In a small padlock, a stack of zinc sleeves round the shackle's long leg must be kept from rising, and this part does it. Datum: the leg's axis, with the part's underside at z = 0.

The leg is 3 mm in diameter and slides and turns. Its lugs are 1.2 mm wide and reach 2.5 mm from the axis. The top lug must pass at 180 degrees, where the lock shuts, and at 270 degrees, where the code is set. Anywhere else it must ride on top.

The sleeves push up with 200 N on a ring out to radius 3.5. The frame above has a 5.5 mm bore and backs the part outside that. The frame's slot is 8.8 mm wide and 1.15 mm high. The inside gets damp. We need 300,000 a year.

The part sees a rubbing lug and a direct squeeze between sleeves and frame, and it has to fit a 1.15 mm slot. A flat steel plate does all of that, so I blank it from 1.0 mm DC01 strip, tumble it and zinc plate it against damp.

It is 8.6 mm square, 0.1 mm clear each side, and the slot's walls keep it from turning with the leg. The corners are rounded to 2.4 mm. The hole is 3.2 mm for the 3 mm leg. Two notches run out from it at 180 and 270 degrees, each 1.8 mm wide and reaching 2.75 mm from the axis, so a lug passes with 0.3 mm a side.

Between radius 2.75 and 3.5 the sleeves' push goes straight through into the frame: about 200 N on 15 mm², or 14 MPa. The narrowest web, outside a notch, is 1.55 mm.

The part in CadQuery (millimetres):

```python
"""Retaining plate."""

import cadquery as cq

PLAY = 0.1  # a side, between the hole and the leg
SMALL_R = 0.3  # corners of the notches' punch
ROD = 3
SET_ANGLE = 90
SLEEVE_BORE_R = 2.75
GAP_W = 1.8
PLATE_W = 8.6
PLATE_T = 1
PLATE_CORNER = 2.4
EYE_R = SLEEVE_BORE_R

plate = (
    cq.Workplane("XY")
    .box(PLATE_W, PLATE_W, PLATE_T, centered=(True, True, False))
    .edges("|Z")
    .fillet(PLATE_CORNER)
    .faces(">Z")
    .workplane()
    .hole(ROD + 2 * PLAY)
)

# One notch passes the top locking lug when shut, the other at the setting angle
notch = (
    cq.Workplane("XY")
    .box(EYE_R, GAP_W, PLATE_T, centered=(False, True, False))
    .edges("|Z")
    .fillet(SMALL_R)
)
for angle in (180, 180 + SET_ANGLE):
    plate = plate.cut(notch.rotate((0, 0, 0), (0, 0, 1), angle))

result = plate
```
